The electronics tower of a field robot needs a removable front. Behind it are a computer and other units, cooled by outside air; rain and dust blow against it. One per robot, ten a year.

Take the middle of the front's outer face as datum, x across, z up the face.
- The tower's two side wings have their inner faces 305.4 mm apart. The opening between them is 665 mm high, with a cap over its top.
- Each wing has 5.3 mm holes for M4 screws at z = −300, 0 and 300, 16 mm behind the face.
- An 80 × 80 × 15 mm fan sits behind the face at x = −10, z = −132, with a 92 mm square rain grille before it. Their four M4 screws stand on a 71.5 mm square; the fan is threaded.
- An equal grille, without a fan, lets the air out at x = −10, z = 200.

Both have a 76 mm air passage. The wings' screws and the upper grille's go in from outside.

Fan and grilles weigh little, so stiffness over 660 mm of height decides the shape. A flat sheet would drum. I fold 2.28 mm 5052-H32 to a channel with 26 mm flanges, which stiffen it and give the wings something to hold. It lies between the wings, which leave 305.4 mm. At that width it would have no play for the folds, and powder of some 0.08 mm on each of the four faces that meet would make it 0.3 mm too wide. So I make it 304.4 mm over the flanges: of the 1 mm this gives, the powder takes 0.3 mm and 0.7 mm is left for the folds. The screws then draw the wings in. 660 mm of length leaves 5 mm in the opening.

Laser cutting makes the two 76 mm air holes as easily as the outline. Around the lower one are four 4.5 mm clearance holes, because those screws go on into the fan's own threads. The upper grille has nothing behind it, so its four holes are 5.4 mm, for M4 clinch nuts. Each flange has three more of these, 16 mm behind the face, and the front comes off with six screws from outside.

Cut edges are brushed to 0.3 mm while the sheet is flat, then it is folded and powder-coated brown.

The part in CadQuery (millimetres):

```python
"""Tower front."""

import cadquery as cq

PANEL = 2.28
BEND_R = {PANEL: 2.5}
CLEAR = {4: 4.5}
CLINCH = {4: (5.4, 7.9, 2)}  # shank, body and height of self-clinching nuts
EDGE_BREAK = 0.3  # cut edges of pieces too large for the tumbler are brushed to this at the bench, sheets before they are folded
TOWER_HALF = 155
FRONT_LENGTH, FRONT_FLANGE, FRONT_SCREWS = 660, 26, (-300, 0, 300)
FRONT_PLAY = 0.5  # between each flange and its wing, for powder and folds
RACK_UNIT_X = -10
FAN_SCREWS = 71.5
FAN_BORE = 76
VENTS_AT = (-132, 200)


def block(half, depth, r):
    """A block standing on the flange tips, its two far upright edges rounded."""
    return (
        cq.Workplane("XY")
        .box(2 * half, depth, FRONT_LENGTH, centered=(True, False, True))
        .translate((0, -FRONT_FLANGE, 0))
        .edges("|Z and >Y")
        .fillet(r)
    )


def vent_holes(z, d):
    """Tools for the four fan screws round the vent at this height."""
    return (
        cq.Workplane("XZ", origin=(RACK_UNIT_X, 0, z))
        .rarray(FAN_SCREWS, FAN_SCREWS, 2, 2)
        .circle(d / 2)
        .extrude(PANEL)
    )


FRONT_HALF = TOWER_HALF - PANEL - FRONT_PLAY

front = block(FRONT_HALF, FRONT_FLANGE, BEND_R[PANEL] + PANEL).cut(
    block(FRONT_HALF - PANEL, FRONT_FLANGE - PANEL, BEND_R[PANEL])
)

# brushed edges: both ends and the flange tips, but not across the thickness
front = (
    front.edges("<Y or <Z or >Z")
    .filter(lambda e: abs(e.Length() - PANEL) > 0.01)
    .chamfer(EDGE_BREAK)
)

# fan bores, with clear holes at the lower vent and nuts at the outlet
bores = (
    cq.Workplane("XZ")
    .pushPoints([(RACK_UNIT_X, z) for z in VENTS_AT])
    .circle(FAN_BORE / 2)
    .extrude(PANEL)
)
front = (
    front.cut(bores)
    .cut(vent_holes(VENTS_AT[0], CLEAR[4]))
    .cut(vent_holes(VENTS_AT[1], CLINCH[4][0]))
)

# nuts in both flanges
flange_nuts = (
    cq.Workplane("YZ")
    .pushPoints([(10 - FRONT_FLANGE, z) for z in FRONT_SCREWS])
    .circle(CLINCH[4][0] / 2)
    .extrude(TOWER_HALF, both=True)
)
front = front.cut(flange_nuts)

result = front
```
